When a prosthetic finger bends at its knuckle, this part makes the middle joint bend as well. It joins a rod that is fixed in the hand to a pin in the outer segment.

Positions in mm, x along the segment, z out of its back:
- Fixed rod, 2.5 mm: x 4.5, z 3.2 from the knuckle, in the hand's frame (finger straight).
- Middle joint: x 44, z 0 from the knuckle, in the inner segment's frame.
- Pin, 2.5 mm: x 4.3, z -2.6 from the middle joint, in the outer segment's frame.
- Required: with the knuckle flexed 26 degrees toward the palm, the middle joint is bent 58 degrees.

It runs in slots 2 mm wide in the hand and the inner segment, and 1.8 mm in the outer one. It is pulled with up to 390 N in use and 830 N in an overload, and turns on both pins at every grasp. Sweat reaches it. Two fingers in each hand use it: 600 a year.

First the length. Flexed by 26 degrees, the middle joint lies 39.5 mm ahead of the knuckle and 19.3 mm below it. The outer segment is then turned by 84 degrees, which puts its pin 32.9 mm ahead of the rod and 27.0 mm below it. The distance is 42.6 mm, and that is the link.

The slots allow little thickness, so I cut it from 1.5 mm hard-rolled 301 strip by laser. It is flat and straight, with no bend that could stretch under load.

The eyes are 5 mm across, reamed to 2.55 mm after cutting, because a laser edge is too rough to turn on a pin. The eye's weakest section is (5 - 2.55) x 1.5 = 3.7 mm². At 830 N that is 226 MPa, far below the yield of hard strip. The 3.2 mm shank sees 173 MPa. Radii of 1.5 mm lead from shank to eye.

The model, in OpenSCAD:

```openscad
// Coupling link. For the index and the middle finger.
//
// Drawn flat: the origin is the middle of the fixed rod's eye, on one face of the strip;
// X runs to the other eye, Z through the thickness.

$fn = 96;

PIN_BORE = 2.55;
FINGER = 44;
KNUCKLE = [97, -1];
FLEX = 26;
BEND = 58;
ANCHOR = [4.5, 3.2];  // from the knuckle: the fixed rod of the coupling links
CURL = [4.3, -2.6];
LINK_T = 1.5;
LINK_EYE = 5;
LINK_W = 3.2;
FILLET = 1.5;
eps = 0.01;

// A point [x, z] of a finger, flexed toward the palm.
function swung(point, degrees) =
    let (c = cos(degrees), s = sin(degrees))
    [point[0] * c + point[1] * s, point[1] * c - point[0] * s];

function middle_joint(length) = KNUCKLE + swung([length, 0], FLEX);

function curl_pin(length) = middle_joint(length) + swung(CURL, FLEX + BEND);

ANCHOR_AT = KNUCKLE + ANCHOR;

length = norm(curl_pin(FINGER) - ANCHOR_AT);

module outline() {
    offset(r = -FILLET) offset(delta = FILLET) {
        translate([0, -LINK_W / 2]) square([length, LINK_W]);
        for (x = [0, length])
            translate([x, 0]) circle(d = LINK_EYE);
    }
}

difference() {
    linear_extrude(LINK_T) outline();
    for (x = [0, length])
        translate([x, 0, -eps]) cylinder(d = PIN_BORE, h = LINK_T + 2 * eps);
}
```
